A brass hand nut joins a spray gun to its wand, and it is too small to turn with wet hands. Give it a larger hold that stays on it for good.

Datum: the nut's front end. The nut is 21.2 mm long and 28 mm across, with a knurl from 0.5 to 20.7 mm and slightly smaller ends. A hexagon on the wand starts 1.8 mm in front of the datum, so nothing may reach forward. Behind, the gun's nose begins at 50 mm and is about 42 mm across. The two should look and feel continuous.

Expect 4 N·m from a strong hand. Water pressure does not reach this piece. Sun, detergent and drops on paving do. 20,000 a year.

Hand size and the gun's nose give the outside: a sleeve 49 mm long that widens from 40 to 44 mm and ends 1 mm before the nose. Eight shallow flutes, about 1.2 mm deep, keep wet fingers from slipping.

Moulded solid, so thick a ring would sink and cool slowly. So a thin outer sleeve and a 21 mm long hub round the nut are separate walls of about 2.5 and 2.3 mm, joined by a 3 mm web at the front. The flutes leave 1.3 mm of the sleeve. The step on the front, 2 mm deep, is no wider than the hub's 32.4 mm. At 36 mm across it would make the web 5 mm thick, twice as thick as the sleeve, so the web would cool about four times as slowly and might sink.

PP stands detergent and drops. Sun makes plain PP brittle, so this must be a black grade stabilised against ultraviolet light.

The hub is pressed on the knurl. Its bore narrows from 27.7 mm at both ends to 27.5 in the middle, where the mould's two cores meet. At 4 N·m the knurl must hold 4 / 0.014 = 290 N round its edge. A PP bore of this size can come out some 0.15 mm too wide. In a bore of 28 to 27.8 mm the knurl would bite 0.1 mm a side at most, and not at all at the ends, so some grips would slip from the start. This bore is 0.3 mm smaller: the knurl bites 0.15 mm a side at the ends and 0.25 in the middle, and still 0.07 mm or more in the widest bore. Whether the press fit holds the 290 N for years is to be tested.

The mould parts at the wide end, and four slides form the flutes.

CAD program (CadQuery, mm):

```python
"""Nut grip."""

import cadquery as cq

NUT_GRIP_L, NUT_GRIP_D, NUT_FLUTES = 49, (40, 44), 8


def revolved(points):
    """A solid of revolution about z from (diameter, z) corners."""
    return (
        cq.Workplane("XZ")
        .polyline([(d / 2, z) for d, z in points])
        .close()
        .revolve(360, (0, 0, 0), (0, 1, 0))
    )


front, rear = NUT_GRIP_D
# The bore is a press fit on the nut's 28 mm knurl; the front step is no wider than the hub, which keeps the web thin
grip = revolved([(27.5, 10.5), (27.7, 0), (32, 0), (32.4, 2), (front - 1, 2), (front, 3), (rear, NUT_GRIP_L), (rear - 5, NUT_GRIP_L), (front - 4.6, 5), (32.4, 5), (31.8, 21), (27.7, 21)])

stretch = cq.Matrix([[1, 0, 0, 0], [0, 1, 0, 0], [0, 0, 5.5, 0]])
flute = (
    cq.Workplane(obj=cq.Workplane("XY").sphere(3).val().transformGeometry(stretch))
    .rotate((0, 0, 0), (0, 1, 0), 2.5)
    .translate(((front + rear) / 4 + 1.9, 0, 28))
)
for i in range(NUT_FLUTES):
    grip = grip.cut(flute.rotate((0, 0, 0), (0, 0, 1), (i + 0.5) * 360 / NUT_FLUTES))

result = grip
```
